- Guides shielding gas onto the weld and shields the contact tip of a robot torch.
- Datum: the shoulder of the nozzle seat, forward positive. The seat is 27 mm across, with a male M24 x 1 thread from 2 to 10 mm. It also draws off the nozzle's heat.
- Inside, on the axis: a ceramic diffuser 19.4 mm across from 13 to 25 mm; a live tip holder 14 mm across, up to 40 mm; a live contact tip 10 mm across up to 52 mm, tapering to 6 mm at 63 mm. The tip should end just inside the mouth.
- Nothing may exceed 30 mm across.
- 18 l/min of gas; arc heat at 500 A; spatter, which is reamed out regularly.
- Wear part, changed by hand; 400 a year fitted.

The arc heats the mouth, and the main way out is back to the seat. That calls for copper with some wall: 2.5 mm along the body and 1.75 mm at the mouth. Chrome plating keeps spatter from sticking.

It is turned from bar. The rear is 27 mm across, flush with the seat, and its end face bears on the seat's shoulder, where the heat crosses. The body then drops to 24.5 mm and tapers to 19 mm for access to the joint.

The 19.5 mm bore fits over the diffuser and leaves 2.75 mm round the live holder. From 41 mm it narrows to 15.5 mm, and it runs parallel for the last 4 mm to steady the gas. Round a 6 mm tip that leaves 160 mm², so 18 l/min comes out at about 1.9 m/s. The mouth is at 64 mm, 1 mm beyond the tip.

The part in CadQuery (millimetres):

```python
"""Gas nozzle B. Z runs forward from the back of the nozzle seat, so the seat's shoulder, the brief's datum, lies at z = 13."""

import cadquery as cq

SEAT_D, SEAT_L, SEAT_END, NOZZLE_THREAD = 27, 13, 23, (24, 1)
NOZZLE_BORE = 19.5
MOUTH_B = 77

major, pitch = NOZZLE_THREAD
taper_from, mouth_d = 54, 15.5

# corners (diameter, z) with z rising
outside = [(SEAT_D, SEAT_L), (SEAT_D, 32), (24.5, 34), (24.5, 53), (19, MOUTH_B)]
inside = [
    (major, SEAT_L),
    (major, SEAT_END + 0.5),
    (major - 1.1, SEAT_END + 0.5),
    (major - 1.1, SEAT_END + 2.5),
    (NOZZLE_BORE, SEAT_END + 2.5),
    (NOZZLE_BORE, taper_from),
    (mouth_d, MOUTH_B - 4),
    (mouth_d, MOUTH_B),
]


def corner(d, z):
    return cq.selectors.NearestToPointSelector((d / 2, z, 0))


# Half of the turned piece's section, to be revolved about Z.
points = [(d / 2, z) for d, z in [*outside, *reversed(inside)]]
section = (
    cq.Sketch()
    .polygon([*points, points[0]])
    .vertices(corner(SEAT_D, SEAT_L))
    .chamfer(0.3)
    .reset()
    .vertices(corner(24.5, 53))
    .fillet(40)
    .reset()
    .vertices(corner(19, MOUTH_B))
    .fillet(0.8)
    .reset()
)

result = cq.Workplane("XZ").placeSketch(section).revolve(360, (0, 0, 0), (0, 1, 0))
```
